The cargo hook of a lifting drone needs a beam that spans two cross tubes and takes the whole slung load. Datum: beam centre, y along the span.

- Hook: bolts to the underside with M6 at (±16, ±32). The sling pulls 90 mm lower, with 2.04 kN, up to 30° aside.
- Tube brackets: at (±72, ±190), M4 at ±17.5 in y from there.
- A thin cargo plate lies on top, with M5 holes at (±72, ±137).
- The hook's lead comes down at (-16, 170).
- Aerials hang at (±125, 160), 12 mm across.
- Outdoors, 60 a year, no special tools.

The load bends the beam over a 380 mm span. Pulled straight, 2.04 kN gives 194 N m; with the sling 30° aside toward one tube it is about 213 N m. A flat sheet 194 mm wide and 5 mm thick would see over 260 MPa, above the 193 MPa yield of 5052-H32.

So I bend its long edges down into a channel 32 mm high. The section rises to about 2,790 mm³ and the stress falls to 77 MPa. 5052 takes the bends, 6.5 mm inside radius, without cracking, where a harder alloy might.

The beam is 430 mm long, to reach past the brackets' screws, and its flanges slope back at the ends. The web stays whole round the hook. Two 60 mm windows sit out at y = ±165, where bending is small, and the hook's lead drops through one of them. At 194 mm wide it clears the aerials.

The part in CadQuery (millimetres):

```python
"""Load beam."""

import cadquery as cq

LEG_Y = 190
HANGER_HALF = 23
HANGER_SCREW = 17.5
TRAY_HALF = LEG_Y + HANGER_HALF
CARGO_HANGERS = (-178, -72, 72, 178)
BEAM_HALF, BEAM_T, BEAM_H, BEAM_BEND, BEAM_BOLT, BEAM_SLOPE = 97, 5, 32, 6.5, 137, 1.2
BEAM_END = TRAY_HALF + 2
HOOK_SCREWS = [(x, y) for x in (-16, 16) for y in (-32, 32)]
CLEAR = {3: 3.4, 4: 4.5, 5: 5.5, 6: 6.6}


def corners_of(x, y):
    return [(i * x, j * y) for i in (-1, 1) for j in (-1, 1)]


def hanger_screws(xs):
    return [(x, y + v) for x in xs for y in (-LEG_Y, LEG_Y) for v in (-HANGER_SCREW, HANGER_SCREW)]


BEAM_BOLTS = corners_of(CARGO_HANGERS[2], BEAM_BOLT)
BEAM_WINDOWS = [(0, y) for y in (-165, 165)]

t, r, root = BEAM_T, BEAM_BEND, -BEAM_BEND
foot = BEAM_END - (BEAM_H - t + root) * BEAM_SLOPE

inside = (
    cq.Workplane("XY", origin=(0, 0, t - BEAM_H))
    .box(2 * (BEAM_HALF - t), 2 * BEAM_END, BEAM_H - t, centered=(True, True, False))
    .edges("|Y and >Z")
    .fillet(r)
)
side = (
    cq.Workplane("YZ")
    .polyline([
        (foot, t - BEAM_H), (BEAM_END, root), (BEAM_END, t),
        (-BEAM_END, t), (-BEAM_END, root), (-foot, t - BEAM_H),
    ])
    .close()
    .extrude(BEAM_HALF, both=True)
)
beam = (
    cq.Workplane("XY", origin=(0, 0, t - BEAM_H))
    .box(2 * BEAM_HALF, 2 * BEAM_END, BEAM_H, centered=(True, True, False))
    .edges("|Y and >Z")
    .fillet(r + t)
    .cut(inside)
    .intersect(side)
)
beam = (
    beam.copyWorkplane(cq.Workplane("XY", origin=(0, 0, t)))
    .pushPoints(hanger_screws(CARGO_HANGERS[1:3])).hole(CLEAR[4])
    .pushPoints(BEAM_BOLTS).hole(CLEAR[5])
    .pushPoints(HOOK_SCREWS).hole(CLEAR[6])
    .pushPoints(BEAM_WINDOWS).hole(60)
)

result = beam
```
